- On each side of a mobile robot, a swinging arm carries a drive wheel. This part passes a spring's force into the arm and ends the arm's swing.
- Datum: the axis of a fixed upright post, whose stem is 14 in diameter.
- The arm is an upright steel plate, 12 thick, with its near face 29 from the axis. A slot through it, 24.2 wide and 12.2 high, faces the post.
- A coil spring, 40 outside and 28 inside, stands round the post and presses down with up to 1,260 N.
- Polyurethane buffers, 25 outside, sit on the post above and below. Their faces are 19.2 apart, centred on the slot's height.
- The arm swings ±2° about a pivot 92 along the plate from the post and 26 above the slot's centre.
- 600 a year, indoors.

A flat bracket can do all three jobs: seat the spring, meet the buffers and plug into the arm. I laser-cut it from 12 mm S355, which welds well to the arm.

The end is round and 46 mm wide, 3 mm more than the spring all round. An 18 mm hole leaves 2 mm round the stem. At 2° the ear shifts sideways by about 1 mm, so it doesn't touch. The hole is still smaller than the buffers, which can bear on its rim.

A 24 mm tab enters the slot and ends flush with the far face. It sets the ear's height before welding. Even if the tab alone carried the spring, it would see 1,260 × 29 / (24 × 12² / 6) = 63 MPa.

The 12 mm thickness leaves 3.6 mm to each buffer, which is the travel that 2° needs at the buffer's far edge.

The model, in build123d:

```python
"""Rocker ear. Drawn about the stop post, its tab to +x. The spring stands on it, and it swings between the post's buffers."""

from build123d import *

reducer_face_y = 275
rocker_t = 12
ear_at = (128, 316)
ear_w = 46
ear_tab_w = 24
ear_hole_d = 18

reach = ear_at[1] - reducer_face_y - rocker_t
with BuildPart() as ear:
    with BuildSketch():
        Circle(ear_w / 2)
        Rectangle(reach, ear_w, align=(Align.MIN, Align.CENTER))
        Rectangle(reach + rocker_t, ear_tab_w, align=(Align.MIN, Align.CENTER))
    extrude(amount=rocker_t)
    Hole(ear_hole_d / 2)

result = ear.part
```
